A toy quadcopter has a headlight in its nose, and this piece covers it. It should let the light out forward, look dark when the lamp is off and stay put when a child pokes it.

The lamp is a 3 mm LED, glued into the piece; its 3.8 mm flange rests against the back of the piece, which is the datum, and its dome reaches 4.2 mm forward. The piece lies in the seam between two body shells that close on it from above and below. They leave a 5.64 mm round hole on the lamp's axis, and the body's outer face is 5.4 mm ahead of the datum. Just behind the wall, the lower shell has an upright slot, 1.24 mm long and 7.6 mm wide, starting 0.1 mm behind the datum and reaching 6 mm below the axis. One per craft makes 100,000 a year.

Smoked polycarbonate does both optical jobs: it passes enough light and hides the lamp when it is off. It is also tough enough to be poked.

The seam holds the piece, so it needs no screw or snap. A flange, 7.4 mm square and 1 mm thick, drops into the slot; it cannot be pushed in or pulled out, and being square it cannot turn. The barrel in front is 5.4 mm across at the datum and 5.2 mm at the nose's wall, where it has 0.2 mm of play all round, and ends 6.4 mm ahead of the datum, so its slightly domed end stands 1 mm out of the nose.

From behind, a 3.12 mm bore takes the LED. It is 4.8 mm deep, leaving 0.6 mm before the lamp's tip and 1.6 mm of plastic in front. The barrel tapers by 1° toward the front, so the moulding parts at the back of the flange and leaves no line on the visible face.

The model, in FreeCAD:

```python
"""Nose lens. Its origin is on the lamp's axis, in the back face; +z points forward, out of the nose."""

import math
import FreeCAD as App
import Part
from FreeCAD import Vector

DRAFT = 1
LEAD_IN = 0.3
LENS_D = 5.4
LENS_L = 6.4
LENS_CROWN = 0.8
LENS_BORE_L = 4.8
LENS_FLANGE = 7.4
LENS_FLANGE_T = 1
LENS_PLAY = 0.12
LED_D = 3


def lean(height, angle=DRAFT):
    return height * math.tan(math.radians(angle))


def post(d, z0, z1, draft=DRAFT):
    """A round boss or core pin, d across at z1 and wider toward z0."""
    height = abs(z1 - z0)
    base, axis = Vector(0, 0, z0), Vector(0, 0, z1 - z0)
    if draft:
        return Part.makeCone(d / 2 + lean(height, draft), d / 2, height, base, axis)
    return Part.makeCylinder(d / 2, height, base, axis)


def rounded_rectangle(size, corner, z):
    x, y = size[0] / 2 - corner, size[1] / 2 - corner
    centres = [(x, y), (-x, y), (-x, -y), (x, -y)]
    arcs = [
        Part.makeCircle(corner, Vector(cx, cy, z), Vector(0, 0, 1), 90 * i, 90 * (i + 1))
        for i, (cx, cy) in enumerate(centres)
    ]
    edges = []
    for i, arc in enumerate(arcs):
        following = arcs[(i + 1) % 4]
        start = arc.valueAt(arc.LastParameter)
        end = following.valueAt(following.FirstParameter)
        edges += [arc, Part.makeLine(start, end)]
    return Part.Wire(edges)


def block(size, z0, z1, corner, draft=DRAFT):
    """A rib, pad or core, of that size at z1 and wider toward z0."""
    more = lean(abs(z1 - z0), draft)
    wide = rounded_rectangle((size[0] + 2 * more, size[1] + 2 * more), corner + more, z0)
    narrow = rounded_rectangle(size, corner, z1)
    return Part.makeLoft([wide, narrow], True, True)


def seat(d, z0, z1):
    """A plain bore, d across, with a lead-in at z0. The lamp fits it loosely."""
    lead_in = post(d - 0.2, z0, z0 + math.copysign(LEAD_IN + 0.2, z1 - z0), 30)
    return post(d, z0, z1, 0).fuse(lead_in)


def lamp_bore():
    return seat(LED_D + LENS_PLAY, 0, LENS_BORE_L)


# The crown is a sphere that meets the drafted side at the shoulder
shoulder = LENS_L - LENS_CROWN
edge_r = LENS_D / 2 - lean(shoulder)
crown_r = (edge_r**2 + LENS_CROWN**2) / (2 * LENS_CROWN)
side_l = LENS_L + 1
side = Part.makeCone(LENS_D / 2, LENS_D / 2 - lean(side_l), side_l)
lens = side.common(Part.makeSphere(crown_r, Vector(0, 0, LENS_L - crown_r)))

lens = lens.fuse(block((LENS_FLANGE, LENS_FLANGE), 0, LENS_FLANGE_T, corner=0.6)).removeSplitter()
lens = lens.cut(lamp_bore()).removeSplitter()

result = lens
Part.show(result)
```
